Inside a robot's forearm joint, wires run through a hollow shaft that spins at up to 2,080 rpm. They must never touch it.
- Seat: a flat face at the bottom of a Ø68 recess, with a Ø26 bore chamfered 1 mm and two M3 threads on a 37 mm circle. It turns with the forearm. Twelve M4 screw heads stand on it too, on a 57 mm circle, and leave Ø50 free inside them.
- Below the seat the Ø26 bore is 10 mm long. Then comes a Ø29 bore, of which the first 11 mm turn with the forearm too. The spinning bore, also Ø29, starts 22 mm and ends 76.5 mm below the seat. Six screw heads spin with it and stand 3 mm out of its end.
- The wires form a bundle of about 9 mm. They twist by 180° each way and rub on whatever guides them, so they need at least 18 mm of free bore, and no sharp edge at the seat's end, where they bend.
- No grease may be needed.
- 1,500 a year.

A tube that turns slowly with the forearm shields the wires from the fast shaft. I mould it in acetal, which wires slide on without grease.

It is 82 mm long, so it sticks out 5.5 mm past the end of the spinning bore, and 2.5 mm past the screw heads there. Outside it tapers from 25.9 mm at the root to 24.4 near the tip. The root centres in the 26 mm bore, the gap to the shaft is never under 1.5 mm, and the same taper releases the tube from its mould. The wall is 2 mm, which leaves more than 20 mm inside.

A Ø46 collar, 2.5 mm thick, rests on the seat and takes the two M3 screws. The wall bends round into it, with R1 outside, where the chamfer makes room, and R3 at the mouth. So the wires bend over a smooth lip, and the plastic has no thick spot there to sink.

At the tip the wires rub too, for they are held still 59 mm beyond it while the tube turns 180° each way round them. The mould parts there and leaves the bore's edge a sharp 90° corner, so a form cutter rounds it to R0.5 after moulding.

The part in OpenSCAD (millimetres):

```openscad
// J4 cable sleeve.

$fn = 96;

CLEAR_3 = 3.4;
WIDE_PLAY = 0.14;

d = 26;
tip = 24.4;
wall = 2;
fillet = 1;
tip_round = 0.5;
collar = 46;
thick = 2.5;
length = 82;
screw_pcd = 37;
screw_count = 2;

root = d - WIDE_PLAY;
eps = 0.01;

function unit(v) = v / norm(v);

// The arc of radius r that rounds corner p between its neighbours a and b
function rounded(a, p, b, r) =
    let (
        u = unit(a - p),
        v = unit(b - p),
        half = acos(u * v) / 2,
        c = p + unit(u + v) * r / sin(half),
        start = p + u * r / tan(half) - c,
        first = atan2(start[1], start[0]),
        sweep = (cross(u, v) < 0 ? 1 : -1) * (180 - 2 * half),
        steps = ceil($fn / 4)
    )
    [for (k = [0 : steps]) c + r * [cos(first + sweep * k / steps), sin(first + sweep * k / steps)]];

// The sleeve's wall and collar as (radius, z).
// The wall bends round into the collar, so the mouth is rounded by one wall more than the root.
module sleeve_profile() {
    tip_inside = [tip / 2 - wall, -length];
    tip_outside = [(tip - 1.6) / 2, -length];
    lead = [tip / 2, 3 - length];
    root_corner = [root / 2, 0];
    collar_bottom = [collar / 2, 0];
    collar_top = [collar / 2, thick];
    mouth = [root / 2 - wall, thick];

    polygon(concat(
        // The wires rub on the bore's edge at the tip; it is cut round after moulding
        rounded(mouth, tip_inside, tip_outside, tip_round),
        [tip_outside, lead],
        rounded(lead, root_corner, collar_bottom, fillet),
        [collar_bottom, collar_top],
        rounded(collar_top, mouth, tip_inside, fillet + wall)
    ));
}

module sleeve() {
    difference() {
        rotate_extrude() sleeve_profile();
        for (k = [0 : screw_count - 1])
            rotate([0, 0, 360 * k / screw_count])
                translate([screw_pcd / 2, 0, -eps])
                    cylinder(d = CLEAR_3, h = thick + 2 * eps);
    }
}

sleeve();
```
